Forty of these per reducer, 200,000 a year, form the teeth of a fixed ring. Each lies in a half-round groove bored to 10 H5 in an iron housing. The groove is 40 mm long with a 3 mm run-out at one end, and is closed at that end by a hardened bearing ring and at the other by a steel spacer; neither should clamp the part. Two lobed steel discs, side by side, roll over its open half and press it into the groove with up to 3.4 kN each at rated torque, about 1,660 MPa at the contact, and with four to five times that force in a crash. It may turn in its groove, but play there should be about 0.005 mm, because it shows up as lost motion at the robot's arm. It runs in grease.

A contact pressure of 1,660 MPa is bearing duty, so the pin is 100Cr6, hardened right through. At 200,000 a year it is cropped from wire and pressed to shape, which wastes almost nothing, then ground on both ends and centreless.

The diameter is 9.995 mm, nominally 0.005 mm under the groove. Holding every groove and every pin that closely would be dear, so the pins are sorted in steps of 0.002 mm and each housing gets the step that suits it.

Length is 39.6 mm. That leaves 0.2 mm at each end, so the ring and the spacer keep the pin in place without pinching it. Both ends have a 0.5 mm chamfer, which leads the pin into its groove.

CAD program (CadQuery, mm):

```python
"""Ring pin."""

import cadquery as cq

EDGE = 0.5
PIN_D = 10
PIN_PLAY = 0.005                            # pins are sorted in steps of 0.002, and each housing gets the step that leaves this play in its grooves
DISCS_FROM, DISC_PITCH = 47, 19
DISCS_TO = DISCS_FROM + 2 * DISC_PITCH
BAND_FROM = 45                              # the housing's front shoulder; its band of pin grooves ends with the discs
PIN_END_PLAY = 0.2                          # at each end, between the first outer ring and the spacer
PIN_L = DISCS_TO - BAND_FROM - 2 * PIN_END_PLAY

r = (PIN_D - PIN_PLAY) / 2
result = cq.Workplane("XY").circle(r).extrude(PIN_L).faces("<Z or >Z").edges().chamfer(EDGE)
```
